- A thin-walled round drone hull is floppy at its open edge. This ring stiffens it, seats a foam seal, and centres, aligns and latches the lid.
- Datum: the hull's edge is z = 0, on the vertical axis; the nose is -y.
- Hull: inner radius 118 mm at the edge, narrowing downward at 4°.
- Seal: outer radius 120 mm, 2.8 mm wide, 3 mm thick when free.
- Lid: its edge rests at z = 3.55. Its inner face is a sphere of 119 mm radius, centred at z = -12. It has a 16 mm hole fore and aft at z = 29.
- On each side the lid has a 5 mm peg at z = 13.5, reaching in to 106 mm radius. The ring must catch it from 5° askew.
- Equipment is lifted out through the ring. It reaches 109 mm radius at its corners, but only 100 mm fore and aft and 80 mm at the sides.
- A finger frees each latch with less than 10 N.
- 60 a year.

One sintered PA12 piece can combine seat, guides and springs, which would otherwise be several parts and joints.

A skirt reaches 5 mm into the hull with a 0.2 mm glue gap. The flange above it carries the seal, and a lip of 117 mm radius centres the lid. The 115.6 mm bore radius lets the equipment out.

Fore and aft, a 1.7 mm thick arm carries a 15.4 mm button. Slots free the arm for about 27 mm below the button's centre, at a width near 19 mm. That gives roughly 2 N/mm. The lid's hole catches on the button's lower edge, which must move in 2 mm; as the arm bends, that edge moves only about 0.6 times as far as the button's centre. The centre must therefore go in 3.3 mm, which takes about 7 N. An arm 2 mm thick would take about 11 N and miss the 10 N limit. The lid's flank pushes the arms aside as it goes on.

Each side has a fork with a 5.4 mm slot for the peg. Its mouth is 26 mm wide, which catches a peg 5° out of line. The ring is sintered lying flat, so that it stays round.

The part in FreeCAD (millimetres):

```python
"""Rim ring, drawn with the hull's edge at z = 306. Stiffens the hull's edge, seats the gasket and centres the canopy; two spring arms carry the latch buttons, which the canopy's flank pushes aside as it goes on.
Before that, a fork at each side catches the canopy's key from 5 degrees askew, and turns it to the buttons."""

import math
import FreeCAD as App
import Part
from FreeCAD import Vector

SHELL_WALL = 1
HULL_R = 119
SEAM_Z = 306
HULL_DRAFT = 4
RIM_R, RIM_FLANGE, RIM_LIP_R, RIM_BORE_R, RIM_SKIRT, RIM_LIP = 120, 1.4, 117, 115.6, 5, 7  # lip and skirt
FLANK_R, FLANK_CENTRE_Z = 120, 294
BUTTON_D = 15.4
BUTTON_HOLE = 16
BUTTON_Z = 335
BUTTON_PROUD = 0.9
LATCH_ANGLE, LATCH_T, LATCH_KNEE, LATCH_TIP, LATCH_SLOT = 10, 1.7, (113.7, 327), (106.8, 345), 1.5  # thin enough for a finger to free
KEY_D = 5
KEY_Z = 319.5
KEY_PLAY = 0.4
FORK_ANGLE, FORK_T, FORK_TIP, FORK_MOUTH = 16, 2.4, (109.5, 334), 26
GLUE_GAP = 0.4
O, X, Y, Z = Vector(0, 0, 0), Vector(1, 0, 0), Vector(0, 1, 0), Vector(0, 0, 1)


def outline(*corners, across=X):
    """An upright face through corners (u, v), with u along across and v along z."""
    points = [across * u + Z * v for u, v in corners]
    return Part.Face(Part.makePolygon(points + points[:1]))


def sector(profile, middle, angle):
    """The profile revolved through angle, centred on the direction middle."""
    return profile.rotated(O, Z, middle - angle / 2).revolve(O, Z, angle)


def hull_radius(z, inset=0.0):
    return HULL_R - inset - (SEAM_Z - z) * math.tan(math.radians(HULL_DRAFT))


def latch_button(side):
    """Its face follows the canopy's flank. The gasket lifts the canopy until its holes bear on the buttons."""
    z = BUTTON_Z - (BUTTON_HOLE - BUTTON_D) / 2 + 0.02
    centre = Vector(0, 0, FLANK_CENTRE_Z)
    button = Part.makeCylinder(BUTTON_D / 2, FLANK_R, Vector(0, 0, z), Vector(0, side, 0))
    button = button.common(Part.makeSphere(FLANK_R + BUTTON_PROUD, centre))
    return button.cut(Part.makeSphere(FLANK_R - 3, centre))


low, flange, seat, top = SEAM_Z - RIM_SKIRT, SEAM_Z + GLUE_GAP / 2, SEAM_Z + RIM_FLANGE, SEAM_Z + RIM_LIP
skirt, root = SHELL_WALL + GLUE_GAP / 2, RIM_LIP_R - 0.2
face = [(root, low), (root, top - 1), LATCH_KNEE, LATCH_TIP]
arm = outline(*face, *[(r - LATCH_T, z) for r, z in face[::-1]])
face = [(RIM_BORE_R + 0.6, low), (RIM_BORE_R + 0.6, top - 3), FORK_TIP]
fork = outline(*face, *[(r - FORK_T, z) for r, z in face[::-1]])

half = [((KEY_D + KEY_PLAY) / 2, KEY_Z - KEY_D), ((KEY_D + KEY_PLAY) / 2, KEY_Z + 2), (FORK_MOUTH / 2, FORK_TIP[1]), (FORK_MOUTH / 2, FORK_TIP[1] + 1)]
mouth = outline(*half, *[(-y, z) for y, z in half[::-1]], across=Y)
mouth = mouth.translated(X * -RIM_R).extrude(X * (2 * RIM_R))
for (y, z), radius in zip(half, (2, 3)):
    corners = [e for e in mouth.Edges
               if abs(abs(e.CenterOfMass.y) - y) < 1e-3 and abs(e.CenterOfMass.z - z) < 1e-3]
    mouth = mouth.makeFillet(radius, corners)

ring = outline((RIM_BORE_R, low), (hull_radius(low, skirt) - 0.5, low), (hull_radius(low + 1, skirt), low + 1), (hull_radius(flange, skirt), flange), (RIM_R, flange),
               (RIM_R, seat), (RIM_LIP_R, seat), (RIM_LIP_R, top - 0.4), (RIM_LIP_R - 0.4, top), (RIM_BORE_R, top)).revolve(O, Z, 360)
for turn in (0, 180):
    ring = ring.fuse(sector(fork, turn, FORK_ANGLE)).removeSplitter()
ring = ring.cut(mouth)

slot = Part.makeBox(30, LATCH_SLOT, LATCH_TIP[1] - seat, Vector(RIM_LIP_R - 15, -LATCH_SLOT / 2, seat + 0.5))
for s in (1, -1):
    ring = ring.fuse(sector(arm, 90 * s, LATCH_ANGLE)).removeSplitter()
    for edge in (-LATCH_ANGLE / 2, LATCH_ANGLE / 2):
        ring = ring.cut(slot.rotated(O, Z, 90 * s + edge))
    ring = ring.fuse(latch_button(s)).removeSplitter()

result = ring
Part.show(result)
```
